A long horizontal drive screw rests in two travelling supports. This part joins them and keeps them 3,700 mm apart as they roll along a rail on a granite beam.

Datum: the rail's centreline, the granite surface and the part's middle.

- Three rail runners, 32 wide and 59 long, at 0 and ±1,850. Their tops are 16 above the granite, and each has four M3 threads on a 25 mm square.
- A support foot, 40 long and 10 thick, stands over each end runner and is screwed through this part into it. It brings down up to 1.2 kN.
- Two cord sheaves, 52 over their rims and 7 thick with a 4 mm bore, turn about upright axes at ±1,795.
- Cord posts pass 20 mm from the centreline on both sides. The driven slide passes 50 above the granite.
- The rail's top is 10 above the granite and must not be touched.
- Clean air, 20 °C. 24 a year.

The supports' weight goes straight down into the end runners, so this bar only has to hold a distance and pull along the rail. A plain 35 x 10 flat bar of 6061-T6 does that. It covers the 32 mm runners and leaves 2.5 mm to the posts on each side.

At 3,760 long it reaches just past the end runners. Held only at its ends, it would sag onto the rail, so the middle runner carries it too. Between runners it sags about 3 mm of the 6 mm that it has above the rail.

Twelve 3.4 mm holes take the M3 screws, and two M4 threads go right through for the sheaves. At ±1,795 a sheave's rim clears the support's foot by 9 mm. The bar is sawn, drilled and tapped, with no face milled, because the runners set its height.

The model, in CadQuery:

```python
"""X tie bar."""

import cadquery as cq

SIDES = (-1, 1)
RUNNER_H = 16
RUNNER_L = 59
RUNNER_HOLES = 25
TIE_W = 35
TIE_T = 10
SHEAVE_INSET = 55
STEADY_SPAN = 3700
RUNNER_SCREW_CLEARANCE = 3.4
SHEAVE_SCREW_D = 4

length = STEADY_SPAN + RUNNER_L + 1
runner_screws = [
    (middle + x * RUNNER_HOLES / 2, y * RUNNER_HOLES / 2)
    for middle in (-STEADY_SPAN / 2, 0, STEADY_SPAN / 2)
    for x in SIDES
    for y in SIDES
]
sheave_screws = [(s * (STEADY_SPAN / 2 - SHEAVE_INSET), 0) for s in SIDES]

bar = (
    cq.Workplane("XY", origin=(0, 0, RUNNER_H))
    .box(length, TIE_W, TIE_T, centered=(True, True, False))
    .faces(">Z")
    .workplane()
    .pushPoints(runner_screws)
    .hole(RUNNER_SCREW_CLEARANCE)
    .faces(">Z")
    .workplane(origin=(0, 0, 0))
    .pushPoints(sheave_screws)
    .hole(SHEAVE_SCREW_D)
)

result = bar
```
